A ball screw's thrust bearings sit in a block, and this part holds them there. It also centres a belt housing on the screw's axis. Depths and heights are from the block's face.
- Bearings: a pair in a 28 mm bore. The outer ring's face, 25.4 to 27.4 across, lies 4 deep, or up to 4.25 with a narrow pair. Seal and inner ring must not be touched.
- Block: M4 threads, 11.5 deep, at 45 degrees on a 36 circle.
- A spacer 17 across turns through the middle, and a nut 22 across turns from 7 out.
- Housing: a 45 mm bore, 7 long, starting at the face.
- A pulley turns from 16 out.
- Thrust up to 4 kN, outward, in a collision.
- 600 a year.

Two diameters and a pressing face must share one axis, so I turn them in one chucking from C45 and drill the screw holes in a jig.

The rim is 44.96 across and 5.5 thick, which centres the housing. A 27.96 spigot enters the bearing bore. It is long enough to leave 0.5 mm under the rim when it meets a full-width pair, so it still clamps one that is 0.25 mm narrow.

Only a ring outside 24 mm presses. Inside it, a recess 2 mm deep keeps clear of seal and inner ring. Contact on the bearing is about 64 mm², so 4 kN gives 62 MPa. Each of the four M4 screws takes 1 kN of it.

The 17.5 bore leaves 0.25 mm round the turning spacer. Cap heads end 10 mm from the block, short of the pulley, and stand outside the turning nut.

The model, in FreeCAD:

```python
"""Retainer. z = 0 is the rim's outer face, 6 out from the block's face, and z points into the block."""

import math
import FreeCAD as App
import Part
from FreeCAD import Vector

CLEARANCE = {3: 3.4, 4: 4.5, 5: 5.5}
LEAD_IN = 0.5
SIDES = (-1, 1)
FIXED_D = 28
FIXED_X = 4
FIXED_SHOULDER_D = 24
RETAINER_D = 45
RETAINER_T = 5.5
RETAINER_PCD = 36
RETAINER_BORE = 17.5
RETAINER_GAP = 0.5  # the spigot clamps even a pair that is 0.25 under its width
RETAINER_PLAY, RETAINER_RECESS = 0.04, 2
RETAINER_X = -RETAINER_T - RETAINER_GAP
RETAINER_BOLTS = [(a * RETAINER_PCD / math.sqrt(8), b * RETAINER_PCD / math.sqrt(8)) for a in SIDES for b in SIDES]


def turned(outline):
    """Revolves an outline of (radius, z) about z."""
    points = [Vector(r, 0, z) for r, z in outline]
    profile = Part.Face(Part.makePolygon(points + points[:1]))
    return profile.revolve(Vector(0, 0, 0), Vector(0, 0, 1), 360)


rim, spigot, c = (RETAINER_D - RETAINER_PLAY) / 2, (FIXED_D - RETAINER_PLAY) / 2, LEAD_IN
top = FIXED_X - RETAINER_X
retainer = turned([(RETAINER_BORE / 2, 0), (rim - c, 0), (rim, c), (rim, RETAINER_T), (spigot, RETAINER_T), (spigot, top - c), (spigot - c, top),
                   (FIXED_SHOULDER_D / 2, top), (FIXED_SHOULDER_D / 2, top - RETAINER_RECESS), (RETAINER_BORE / 2, top - RETAINER_RECESS)])
holes = [Part.makeCylinder(CLEARANCE[4] / 2, RETAINER_T, Vector(u, v, 0)) for u, v in RETAINER_BOLTS]
retainer = retainer.cut(holes)

result = retainer
Part.show(result)
```
